The right hind leg of a walking toy needs its load-bearing inner half. A sculpted cover closes it from outside.

Origin: the crank pin's axis. Outward distances are from the toy's middle plane.
- Crank pin: 5.6 mm, from 26.3 to 31.2 mm, with a flanged screw on its end.
- Guide pin: 4 mm back, 26 mm up. It ends at 23.6 mm with a key 3.8 mm wide and 1.1 mm long, and a pilot for a 2.3 mm screw. It must not turn in the thigh.
- Shank: pivots 32 mm back and 37 mm down, bore 7.65 mm, from 29.2 to 35 mm. Its heel stud, 6.9 mm thick, sweeps at 17 mm radius from 39 to 65 degrees above straight back, and reaches inward to a link at 26 mm.
- Cover: rim at 29 mm, from 13 mm ahead to 60 mm behind, and 45 mm below to 32 mm above. Fixing points 14 mm back, 8 mm up, at 36 mm, and on the shank's axis at 35.2 mm; locating hole 3.15 mm, 11 mm back, 23 mm down.
- Load: about 60 N upward from the shank, at 35 mm.
- 60,000 a year.

Everything hangs on parallel axes, so I make a flat ABS plate, 2.5 mm thick, with posts and bosses along the mould's pull. Its outline stays 0.3 mm inside the cover's, except above the heel stud's window.

The crank pin runs in a 5.85 mm bore, lengthened to 4.5 mm by a boss. On the inner side a second boss takes the guide pin: a groove 3.9 mm wide holds its key, and a screw from outside pulls it in.

The shank turns on a hollow post, 7.3 to 7.4 mm across. A screw passes through it from the inner side into the cover, so the post is held at both ends. Even as a cantilever, 60 N at 6 mm gives about 11 MPa at its root.

A curved window, 7.8 mm wide, lets the heel stud through to the link. Its ends are rounded to 3.9 mm radius about the stud's places at 39 and 65 degrees. A square upper end would reach 20.5 mm above the shank's axis, where the plate's edge is only 19.7 mm up: it would break through over about 3 mm, and the strip behind the gap would thin to nothing. The round end reaches 19.3 mm, which alone would leave a strip of 0.4 mm, so the plate's edge is led round it with a 1.2 mm wall, which there stands 0.5 mm outside the cover's rim. A 5.2 mm screw boss and a 3 mm peg fix and locate the cover.

CAD program (OpenSCAD, mm):

```openscad
// Right thigh. X runs back and Y down from the crank pin, Z outward from the toy's middle plane.
//
// The left thigh is drawn first, with Y up, and then mirrored.

$fn = 96;
eps = 0.01;

RIB = 1.5;
PLAY = 0.1;  // round a piece that is trapped or glued
DRAFT = 0.7;  // of posts and ribs
SEAT_DRAFT = 0.6;  // of faces that locate or run
SCREW = 2.3;
PILOT = 1.8;
CLEAR = 2.5;
WELL = 5;
SEAT = 3;
LEAD_IN = 0.3;
GUIDE = [4, 26];
GUIDE_HEAD = 9.4;
GUIDE_KEY = 3.8;
GUIDE_X = [23.6, 24.7];  // key, end
GUIDE_SEAT = 26.8;
HOCK = [32, -37];
HEEL = [12, 12];
HEEL_ROOM = 3.9;  // half the width of the heel's window
HEEL_WALL = 1.2;  // the wall round its upper end
JOURNAL = 5.6;  // crank pin
HOCK_POST = 7.4;
RUNNING = 0.25;  // clearance of the crank pin
CRANK_END = 31.2;
HOCK_SWING = [-6, 20];
PLATE_X = 26.5;  // the thigh's inner face
THIGH_X = 29;  // the thigh's seam
LEG_X = 35;  // the middle of shank and foot
HOCK_END = LEG_X + 0.2;  // where the hock's post meets the cover
THIGH_SCREW = [14, 8];
THIGH_PEG = [11, -23];
COVER_SEAT = 37.5;

// Each row: place along the limb, its two edges, its crest, and the height there
THIGH = [[-35, 1, 26, 12, 11], [-25, -4, 30, 12, 13], [-15, -9, 36, 12, 15], [-3, -12, 42, 13, 17],
         [9, -13, 44, 14, 18], [21, -12, 42, 14, 17], [32, -10, 38, 13, 15]];
CALF = [[9, -41, -17, -29, 9], [21, -44, -16, -30, 12], [33, -45, -17, -31, 14],
        [46, -41, -17, -28, 13], [60, -34, -18, -26, 11]];
THIGH_ENDS = [8, 18];
CALF_ENDS = [8, 11];
INSET = 0.3;  // of the plate within the skin
STEP = 0.1;  // between fine rows


// A round post or hole along Z, d across at z0, that widens toward z1 by the draft.
module post(at, d, z0, z1, draft = DRAFT) {
    high = abs(z1 - z0);
    near = d / 2;
    far = near + high * tan(draft);
    translate([at[0], at[1], min(z0, z1)])
        cylinder(h = high, r1 = z0 < z1 ? near : far, r2 = z0 < z1 ? far : near);
}

// The cubic from a to b over a length h, with slopes p and q, at the fraction t.
function cubic(a, b, p, q, h, t) =
    (1 + 2 * t) * pow(1 - t, 2) * a + t * pow(1 - t, 2) * h * p
    + t * t * (3 - 2 * t) * b + t * t * (t - 1) * h * q;

// Slopes that run smoothly through the rows, and never overshoot them.
function row_slopes(rows) =
    let (rates = [for (i = [0 : len(rows) - 2]) (rows[i + 1] - rows[i]) / (rows[i + 1][0] - rows[i][0])],
         n = len(rates))
    concat([rates[0]],
           [for (i = [1 : n - 1])
               [for (c = [0 : len(rows[0]) - 1])
                   let (p = rates[i - 1][c], q = rates[i][c]) p * q > 0 ? 2 * p * q / (p + q) : 0]],
           [rates[n - 1]]);

// The last place in a rising list, short of its end, that s has reached.
function span_at(places, s) = min(len([for (p = places) if (p <= s) p]), len(places) - 1) - 1;

function curve(rows, slopes, s) =
    let (k = span_at([for (r = rows) r[0]], s), h = rows[k + 1][0] - rows[k][0])
    cubic(rows[k], rows[k + 1], slopes[k], slopes[k + 1], h, (s - rows[k][0]) / h);

function dome(far, depth) = far < depth ? sqrt(1 - pow(1 - max(far, 0) / depth, 2)) : 1;

// The rows at fine steps, domed over the depths in ends.
function fine_rows(rows, ends) =
    let (first = rows[0][0], last = rows[len(rows) - 1][0], slopes = row_slopes(rows))
    [for (k = [0 : round((last - first) / STEP)])
        let (s = first + k * STEP, r = curve(rows, slopes, s), crest = r[3],
             f = dome(s - first, ends[0]) * dome(last - s, ends[1]))
        [s, crest + (r[1] - crest) * f, crest + (r[2] - crest) * f, crest, r[4] * f]];

// Fine rows drawn in by the wall.
function drawn_in(fine, wall) =
    let (reach = floor(wall / STEP * 0.999), count = len(fine) - 1,
         ball = [for (j = [-reach : reach]) [j, sqrt(wall * wall - pow(j * STEP, 2))]])
    [for (k = [0 : count])
        let (near = [for (b = ball) [fine[min(max(k + b[0], 0), count)], b[1]]],
             low = max([for (n = near) n[0][1] + n[1]]),
             high = min([for (n = near) n[0][2] - n[1]]),
             top = min([for (n = near) n[0][4] - n[1]]),
             crest = fine[k][3])
        if (min(crest - low, high - crest, top) > 0.7) [fine[k][0], low, high]];

// So many points at even steps along a fine polyline.
function spaced(points, count) =
    let (n = len(points),
         run = [for (i = 0, s = 0; i < n;
                     s = s + (i + 1 < n ? norm(points[i + 1] - points[i]) : 0), i = i + 1) s])
    [for (k = [0 : count - 1])
        let (s = run[n - 1] * k / (count - 1), i = span_at(run, s),
             t = (s - run[i]) / (run[i + 1] - run[i]))
        points[i] + t * (points[i + 1] - points[i])];

// The slope at the end of a spline, from its three nearest chords.
function end_slope(h0, h1, h2, d0, d1, d2) =
    let (e0 = (d1 - d0) / (h0 + h1), e1 = (d2 - d1) / (h1 + h2))
    d0 - h0 * e0 + h0 * (h0 + h1) * (e1 - e0) / (h0 + h1 + h2);

// The slopes of a spline from point i on; the slope there is g less c times the next one.
function spline_slopes(h, d, last, g, c = 0, i = 0) =
    let (tail = i + 1 == len(h) ? [last] :
            let (w = 2 * (h[i] + h[i + 1]) - h[i + 1] * c)
            spline_slopes(h, d, last,
                          (3 * (h[i + 1] * d[i] + h[i] * d[i + 1]) - h[i + 1] * g) / w,
                          h[i] / w, i + 1))
    concat([g - c * tail[0]], tail);

// A smooth curve through the points, as a fine polyline.
function spline(points, steps = 12) =
    let (n = len(points) - 1,
         h = [for (i = [0 : n - 1]) norm(points[i + 1] - points[i])],
         d = [for (i = [0 : n - 1]) (points[i + 1] - points[i]) / h[i]],
         first = end_slope(h[0], h[1], h[2], d[0], d[1], d[2]),
         last = end_slope(h[n - 1], h[n - 2], h[n - 3], d[n - 1], d[n - 2], d[n - 3]),
         m = spline_slopes(h, d, last, first))
    concat([for (i = [0 : n - 1], k = [0 : steps - 1])
               cubic(points[i], points[i + 1], m[i], m[i + 1], h[i], k / steps)],
           [points[n]]);

// The flat outline of a skin that runs along X, drawn in by inset.
module footprint(rows, ends, inset) {
    fine = drawn_in(fine_rows(rows, ends), inset);
    low = spline(spaced([for (r = fine) [r[0], r[1]]], 16));
    high = spline(spaced([for (r = fine) [r[0], r[2]]], 16));
    polygon(concat(low, [for (i = [len(high) - 1 : -1 : 0]) high[i]]));
}

// An arc without its last point.
function arc(middle, r, from, to, steps = 48) =
    [for (k = [0 : steps - 1])
        let (a = from + (to - from) * k / steps) middle + r * [cos(a), sin(a)]];

// The room in which the shank's heel swings: a curved slot about the hock.
module heel_way(more) {
    reach = norm(HEEL);
    way = atan2(HEEL[1], HEEL[0]);
    a = way + HOCK_SWING[0];
    b = way + HOCK_SWING[1];
    translate(HOCK)
        polygon(concat(arc([0, 0], reach - more, a, b),
                       arc(reach * [cos(b), sin(b)], more, b + 180, b),
                       arc([0, 0], reach + more, b, a),
                       arc(reach * [cos(a), sin(a)], more, a, a - 180)));
}

module plate() {
    translate([0, 0, PLATE_X])
        linear_extrude(height = THIGH_X - PLATE_X)
            difference() {
                union() {
                    mirror([1, -1, 0])  // the thigh runs up, the calf rearward
                        footprint(THIGH, THIGH_ENDS, INSET);
                    footprint(CALF, CALF_ENDS, INSET);
                    // leads the edge round the heel's window
                    translate(HOCK) rotate(HOCK_SWING[1]) translate(HEEL)
                        circle(d = 2 * (HEEL_ROOM + HEEL_WALL));
                }
                heel_way(HEEL_ROOM);
            }
}

// The plate that runs on the crank pin, with the guide pin's boss and the hock's post.
module left_thigh() {
    difference() {
        union() {
            plate();
            post(GUIDE, WELL + 2.4, GUIDE_X[0], PLATE_X + eps);
            post([0, 0], JOURNAL + 3.6, THIGH_X - eps, CRANK_END - 0.2, 0);
            post(HOCK, HOCK_POST - 0.1, HOCK_END, THIGH_X - eps, SEAT_DRAFT);
            post(THIGH_SCREW, 2 * SCREW + 0.6, COVER_SEAT - RIB, THIGH_X - eps);
            post(THIGH_PEG, 3, THIGH_X + 6, THIGH_X - eps, SEAT_DRAFT);
        }

        // crank pin's bore, with the chamfer at its mouth
        post([0, 0], JOURNAL + RUNNING, PLATE_X, CRANK_END, SEAT_DRAFT);
        post([0, 0], JOURNAL + RUNNING, PLATE_X + LEAD_IN, PLATE_X - eps, 45);

        // cover screw's pilot
        post(THIGH_SCREW, PILOT, COVER_SEAT - RIB + eps, THIGH_X - 0.5, -SEAT_DRAFT);

        // hock screw and the well for its head
        post(HOCK, WELL, HOCK_END - SEAT, PLATE_X - 1);
        post(HOCK, CLEAR, HOCK_END - SEAT - eps, HOCK_END + eps, 0);

        // guide pin's screw, the well for its head, and the key's slot
        post(GUIDE, WELL, GUIDE_SEAT, THIGH_X + 1);
        post(GUIDE, CLEAR, GUIDE_X[0] - eps, GUIDE_SEAT + eps, 0);
        translate([GUIDE[0] - (GUIDE_KEY + PLAY) / 2, GUIDE[1] - GUIDE_HEAD / 2, GUIDE_X[0] - eps])
            cube([GUIDE_KEY + PLAY, GUIDE_HEAD, GUIDE_X[1] + PLAY - GUIDE_X[0] + eps]);
    }
}

mirror([0, 1, 0]) left_thigh();
```
